Design the wall round a belt drive at the back of a linear actuator. It also carries the actuator's thrust from the motor plate to the rear plate. Datum: screw axis and the back of the motor plate, Y towards the motor.

- Two pulleys, 51 mm over their flanges, turn at Y 0 and Y 82.5. The second shifts 2 mm each way. Both reach 33 mm behind the datum face.
- The motor plate is 80 x 161. Two pads on it, 1.5 high, locate this piece; their outer edges fit a rectangle 74.5 x 154.5 with 4.25 corners, centred on Y 43.
- A steel plate, 80 x 160 x 12, closes the far end for good.
- Six M6 screws run inside, from that plate into the motor plate, and clamp this piece between the two with about 10 kN each: four at X ±32.5, Y ±10 and two at X ±10, Y 114.5.
- Loads: 7.2 kN of compression at Y 0, with 120 N m tipping it across its width.
- No wider than 82 mm, as it swings between bearing blocks.
- Dusty indoor floor. Yearly need: 900.

A standard hollow section, 160 x 80 x 3, matches the plates at both ends within a millimetre, so the cover is a sawn length of it in weldable S235. Folding it from sheet would mean bending the box and welding its seam ourselves.

The 37 mm length clears the pulleys by 4 mm. That is too short to spread the load round the whole section, so I count on 70 mm of each side wall. At the thinned mouth one wall then sees (3,600 N + 120 N m / 0.077 m) / (70 × 2.6 mm²) = 28 MPa from the actuator. The two screws beside it add 20,000 N / 182 mm² = 110 MPa. That makes 138 MPa against a yield of 235 MPa, so the 3 mm wall is enough.

The inside of a hollow section is not accurate enough to locate on. The mouth is therefore milled 2 mm deep, down to a 2.6 mm wall, which leaves 0.15 mm round the pads. This and the facing of the rim come after welding, so that the rim is flat when it meets the motor plate. Powder coat follows, with the seats masked.

The part in FreeCAD (millimetres):

```python
"""Belt cover. Its rim lies on z = 0."""

import math

import FreeCAD as App
import Part
from FreeCAD import Vector

AXIS_HEIGHT = 37.5
WIDTH = 80
PLATE_TOP = 123.5
PLATE_MID = (PLATE_TOP - AXIS_HEIGHT) / 2
COVER_H, COVER_DEPTH, COVER_CORNER = 160, 37, 7
COVER_WALL, MOUTH_WALL, MOUTH_DEPTH = 3, 2.6, 2


def cover_outline(corner, inset=0):
    radius = corner - inset
    x = WIDTH / 2 - corner
    y = COVER_H / 2 - corner
    arcs = []
    for i, (cx, cy) in enumerate([(x, y), (-x, y), (-x, -y), (x, -y)]):
        circle = Part.Circle(Vector(cx, PLATE_MID + cy, 0), Vector(0, 0, 1), radius)
        arcs.append(Part.ArcOfCircle(circle, i * math.pi / 2, (i + 1) * math.pi / 2))
    edges = []
    for arc, following in zip(arcs, arcs[1:] + arcs[:1]):
        edges.append(arc.toShape())
        edges.append(Part.LineSegment(arc.EndPoint, following.StartPoint).toShape())
    return Part.Face(Part.Wire(edges))


down = Vector(0, 0, -1)
cover = cover_outline(COVER_CORNER).extrude(down * COVER_DEPTH)
cover = cover.cut(cover_outline(COVER_CORNER, COVER_WALL).extrude(down * COVER_DEPTH))
cover = cover.cut(cover_outline(COVER_CORNER, MOUTH_WALL).extrude(down * MOUTH_DEPTH))

result = cover
Part.show(result)
```
